Each end of a folded-sheet beam needs closing with a plate that passes racking thrust to the cubicle. The beam moves a breaker's truck by hand crank, and latch pins hold it between the cubicle's walls.

Measured back (y) from the beam's front face and up (z) from its underside, the plate meets the face at y = 3, the floor at z = 5 and the top at z = 137. The top's two bends have 6 mm inside radii. Behind the top a return hangs from y = 52 to 55, down to z = 122. Below it the back is open at y = 55.

Two 16 mm pins slide through at y = 40, z = 46 and 109. With the truck jammed, each brings up to 3.4 kN, forward or back. At the right end only, a flat bolt slides out at y = 24 to 44, z = 5 to 9. The cubicle wall is 2.5 mm beyond the beam's end. Indoors, dusty, greased yearly. Make 2,000 a year.

The pin holes do the work here; the outline follows the beam. I laser-cut the plate from 6 mm S235, which welds easily and is lightly stressed. Pin pressure is 3,400 N / (16 x 6 mm) = 35 MPa. Behind each hole 6.85 mm of steel remains, so tearing out gives 3,400 / (2 x 6.85 x 6) = 41 MPa in shear.

The holes are 16.3 mm, so the pins slide with 0.3 mm of play. A notch in the lower edge, 22 mm wide and 5 mm high above the floor, clears the flat bolt by 1 mm at each side and on top. The left end has no bolt, but keeping the notch there lets one part serve both ends.

The upper rear corner is cut away to leave 0.5 mm to the return, and 5 mm chamfers make room for the two bends. The plate is welded to the beam and its floor, then zinc plated with them.

The part in CadQuery (millimetres):

```python
"""End plate, drawn lying flat: X runs back (the beam's y), Y runs up (the beam's z) and Z is the thickness."""

import cadquery as cq

SHEET = 3
PLATE = 5
HEAVY = 6
LOOSE_PLAY = 0.5
CUT_PLAY = 0.3
BEAM_H = 140
BEAM_D = 55
RETURN_END_Z = 122
PIN_Y = 40
PIN_ZS = (46, 109)
PIN_D = 16
BAR_T = 4
BOLT_YS = (24, 44)
BOLT_PLAY = 1


def patch(us, vs):
    """A rectangle between two pairs of coordinates, as thick as the plate."""
    return (
        cq.Workplane("XY")
        .center(sum(us) / 2, sum(vs) / 2)
        .rect(us[1] - us[0], vs[1] - vs[0])
        .extrude(HEAVY)
    )


plate = (
    patch((SHEET, BEAM_D), (PLATE, BEAM_H - SHEET))
    .cut(patch((BEAM_D - SHEET - LOOSE_PLAY, BEAM_D), (RETURN_END_Z - LOOSE_PLAY, BEAM_H)))
    .edges("|Z")
    .edges(">Y")
    .chamfer(PLATE)
    .cut(patch((BOLT_YS[0] - BOLT_PLAY, BOLT_YS[1] + BOLT_PLAY), (0, PLATE + BAR_T + BOLT_PLAY)))
    .faces(">Z")
    .workplane(origin=(0, 0, HEAVY))
    .pushPoints([(PIN_Y, z) for z in PIN_ZS])
    .hole(PIN_D + CUT_PLAY)
)

result = plate
```
